Behind the motor of a robot joint, this plate carries the rotor's rear bearing, the brake and the electronics. It seats on a housing ledge (height 0, rising toward the cap) in a Ø82 bore, with three M3 screws and the M3 studs of the cap's four standoffs on Ø102.6 at 45° steps, none at 0°, where wires climb outside radius 46.5 in a rubber clamp 19 mm wide; the bearing, Ø37, stands from −4.5 to 2.5 under a 0.8 mm wave spring, the windings end at −6, and the room above is Ø112.8. By radius and angle it also takes a Ø12 brake guide at 25.5/70° with a 1.7 kN sideways blow at height 7.2, solenoid screws M2 at 36, 7 mm either side of 70°, reader screws M2 at 27.7, 5.2 mm either side of 250° and 290°, four M2.5 board pillars at 40/40, 140, 220 and 320°, a Ø8 lead hole at 34/114°, and a heat bar at 31/180° with two M3 screws 28 mm apart; 12,000 a year.

Everything here depends on one bearing seat being true to the housing, so the plate is turned from 6061 with pilot and seat on one axis, then drilled, reamed and tapped. Aluminium also leads the heat bar's warmth to the housing.

The disc is Ø111 and 5 mm thick, with a 2 mm pilot below it. A Ø43 hub goes 2.5 mm deeper to surround the bearing. The bore stops at a Ø32 lip, which backs the wave spring.

The board pillars' threads reach out to radius 41.25, so in the pilot's 2 mm they would break through its side by 0.25 mm, and their burrs would spoil the fit that centres the bearing. They would open as far into the disc's seating face beside the pilot, where a burr would tilt the plate on the ledge. So each has a Ø4 counterbore from below, through the pilot and 0.5 mm up into the disc, and the thread ends there, clear of pilot and ledge. That leaves 4.5 mm of thread, 1.8 times its diameter, which is enough for a pillar in aluminium. The counterbores open the pilot's side themselves, so their edges must be deburred.

The brake guide's hole is reamed through at least 7 mm of metal. The blow presses there with 1,700 / (12 × 7) = 20 MPa on average. But it lands 5.7 mm above the middle of that metal and tilts the guide, so the upper edge sees 20 × (1 + 6 × 5.7 / 7), about 120 MPa. 6061-T6 yields at about 275 MPa, so the hole holds. Its edge comes within 1 mm of the bearing seat, which is a thin place and must be watched when reaming.

The wire notch is 18 mm wide, which squeezes the clamp by 1 mm. It is open at the rim, so the wires have all the room out to the housing's wall. They are drawn up through it from below, since that wall stands 0.9 mm from the rim and lets none in from the side. The heat bar's screws are countersunk from below, to stay well clear of the windings.

CAD program (CadQuery, mm):

```python
"""Large carrier plate. The housing's ledge, height 0 in the brief, lies at z = 35 here; z rises toward the cap."""

import math
import cadquery as cq

REGISTER = 0.01
LEAD_IN = 0.4
CLEARANCE = {2: 2.4, 2.5: 2.9, 3: 3.4, 4: 4.5, 6: 6.6}
COUNTERSINK = {2: 4.5, 3: 6.8, 4: 9}
READ_GAP = 0.5
GUIDE_WALL = 1
SOLENOID_D = 15
SOLENOID_FEET = [(7.5, -7), (7.5, 7)]
WAVE_SPRING_HEIGHT = 0.8
READER_FEET = [(7.2, -5.2), (7.2, 5.2)]
HEAT_BAR_PITCH = 28
PILLAR_RELIEF_D, PILLAR_RELIEF_RISE = 4, 0.5  # the rise is above the ledge

stator_d = 85
lead_r, lead_hole = 34, 8
room_r, sleeve_r, seat, deck, post_r, wire_notch = 56.4, 46.5, 35, 40, 51.3, 18
cap_angles, carrier_angles = (45, 135, 225, 315), (90, 180, 270)
bearing_d, bearing_width = 37, 7
ring_r = 20
pin_r, pin_d = 25.5, 10
pillar_r, pillar_angles, bridge = 40, (40, 140, 220, 320), (31, 180)
brake_angle, lead_angle, reader_angles = 70, 114, (250, 290)

rear_bearing = deck - 2.5 - bearing_width
carrier_pilot = stator_d - 3
solenoid_r = ring_r + 1 + SOLENOID_D / 2
guide_d = pin_d + 2 * GUIDE_WALL
thickness = deck - seat


def polar(r, angle):
    return r * math.cos(math.radians(angle)), r * math.sin(math.radians(angle))


def radial(r, angle, foot):
    """The spot of a foot on a part that sits at radius r and is turned by angle."""
    x, y = r + foot[0], foot[1]
    return polar(math.hypot(x, y), angle + math.degrees(math.atan2(y, x)))


def steps(start, *rows, bore=False):
    """The (r, z) outline of turned steps (diameter, end z), with a lead-in on each open edge."""
    points, way = [], -1 if bore else 1
    for k, (d, end) in enumerate(rows):
        lead_in = LEAD_IN if end - start >= 1 else LEAD_IN / 2
        first, last = (min(lead_in, way * (d - rows[n][0]) / 5) if 0 <= n < len(rows) else lead_in for n in (k - 1, k + 1))
        points += [(d / 2 - way * first, start), (d / 2, start + first)] if first > 0 else [(d / 2, start)]
        points += [(d / 2, end - last), (d / 2 - way * last, end)] if last > 0 else [(d / 2, end)]
        start = end
    return points


outside = steps(rear_bearing, (bearing_d + 6, seat - 2), (carrier_pilot - REGISTER, seat), (round(2 * room_r - 2), deck))
inside = steps(rear_bearing, (bearing_d + REGISTER, rear_bearing + bearing_width + WAVE_SPRING_HEIGHT), (bearing_d - 5, deck), bore=True)
part = cq.Workplane("XZ").polyline(outside + inside[::-1]).close().revolve(360, (0, 0), (0, 1))

# the bus wires climb through this notch
notch = (
    cq.Workplane("XY", origin=(sleeve_r + 10, 0, seat))
    .rect(20, wire_notch)
    .extrude(thickness)
    .edges("|Z")
    .fillet(4.5)
)
part = part.cut(notch)

top = cq.Workplane("XY", origin=(0, 0, deck))
feet = [radial(solenoid_r, brake_angle, foot) for foot in SOLENOID_FEET]
feet += [radial(ring_r + READ_GAP, angle, foot) for angle in reader_angles for foot in READER_FEET]

# carrier screws and standoffs
part = part.copyWorkplane(top).pushPoints([polar(post_r, a) for a in sorted(cap_angles + carrier_angles)]).hole(CLEARANCE[3], thickness)
# board pillars
part = part.copyWorkplane(top).pushPoints([polar(pillar_r, a) for a in pillar_angles]).hole(2.5, thickness + 2)
# solenoid and reader screws
part = part.copyWorkplane(top).pushPoints(feet).hole(2, thickness + 2)
# motor leads
part = part.copyWorkplane(top).pushPoints([polar(lead_r, lead_angle)]).hole(lead_hole, thickness + 2)
# pin guide
part = part.copyWorkplane(top).pushPoints([polar(pin_r, brake_angle)]).hole(guide_d, deck - rear_bearing)

underside = cq.Workplane(cq.Plane((0, 0, seat - 2), (1, 0, 0), (0, 0, -1)))

# heat bar screws
part = (
    part.copyWorkplane(underside)
    .pushPoints([radial(*bridge, (0, y)) for y in (HEAT_BAR_PITCH / 2, -HEAT_BAR_PITCH / 2)])
    .cskHole(CLEARANCE[3], COUNTERSINK[3], 90, thickness + 2)
)
# Counterbores from below end the pillars' threads clear of the pilot's side and the ledge; their edges are deburred. Seen from below, angles run the other way.
part = (
    part.copyWorkplane(underside)
    .pushPoints([polar(pillar_r, -a) for a in pillar_angles])
    .hole(PILLAR_RELIEF_D, 2 + PILLAR_RELIEF_RISE)
)

result = part
```
